Job: keep a motor coil's wire off the iron along one flank of a stator tooth. Two are used on each of twelve teeth, so 2.4 million a year.

- The flank is 22.5 mm long and lies 2.4 mm from the tooth's centreline. Between shoe and yoke the slot is 6.3 mm high, with 0.35 mm radii in its iron corners.
- The shoe's tip is 3.7 mm from the centreline. At the yoke, the joint to the next tooth is 6.6 mm from it.
- Moulded end pieces have ledges 1.85 mm beyond each end of the iron; the liner must end under them.
- Wire of 0.4 mm is wound over it under tension and needs nearly all of the slot.
- At least 2 mm from wire to iron round either end. 200 V supply, 130 °C, later potted in resin.

Slot room is scarce, so the wall must be thin: 0.25 mm of PET, which suits 130 °C. A moulding 26 mm long would be hard to fill at that wall. Instead, 0.25 mm heat-set film is folded warm round a bar 5.8 mm high, which is the slot less two walls, and trimmed. Folding keeps the wall even; drawing would thin it, and film that draws well doesn't suit 130 °C.

The result is a channel with three sides. Its back lies on the tooth. One leg covers the shoe and passes its tip by 0.6 mm; the other runs along the yoke to 6.3 mm from the centreline and stops just before the joint. The outer corners have 0.5 mm radii, larger than the iron's 0.35, so the film isn't held off by them.

It is trimmed to 26.15 ± 0.05 mm. The longest just fits the 26.2 mm between the ledges. The shortest, slid against one ledge, still stands 26.1 - 22.5 - 1.85 = 1.75 mm out of the iron at the other end. With the film's own thickness, that gives the 2 mm path. A length of 26 mm gives it only while the liner is centred: the 0.1 mm under each ledge lets it slide until one end stands out only 1.65 mm, and the path there is 1.9 mm.

The model, in CadQuery:

```python
"""Slot liner."""

import cadquery as cq

SHEET = 0.5
SHEETS = 45
STACK_L = SHEET * SHEETS
TOOTH_W = 4.8
SHOE_Y = 18.5
YOKE_Y = 24.8
FILM, LINER_OUT, LINER_YOKE, LINER_SHOE = 0.25, 1.825, 3.9, 1.9  # trimmed within 0.05 of its length, it keeps 2 mm from wire to iron round either end, wherever it slides between the ledges


def make_slot_liner():
    """A channel of film on the +X flank of the tooth; z = 0 is the middle of the stack."""
    x = TOOTH_W / 2
    return (
        cq.Workplane("XY")
        .moveTo(x + LINER_SHOE, SHOE_Y)
        .lineTo(x + 2 * FILM, SHOE_Y)
        .tangentArcPoint((x, SHOE_Y + 2 * FILM), relative=False)
        .lineTo(x, YOKE_Y - 2 * FILM)
        .tangentArcPoint((x + 2 * FILM, YOKE_Y), relative=False)
        .lineTo(x + LINER_YOKE, YOKE_Y)
        .lineTo(x + LINER_YOKE, YOKE_Y - FILM)
        .lineTo(x + 2 * FILM, YOKE_Y - FILM)
        .tangentArcPoint((x + FILM, YOKE_Y - 2 * FILM), relative=False)
        .lineTo(x + FILM, SHOE_Y + 2 * FILM)
        .tangentArcPoint((x + 2 * FILM, SHOE_Y + FILM), relative=False)
        .lineTo(x + LINER_SHOE, SHOE_Y + FILM)
        .close()
        .extrude(STACK_L / 2 + LINER_OUT, both=True)
    )


result = make_slot_liner()
```
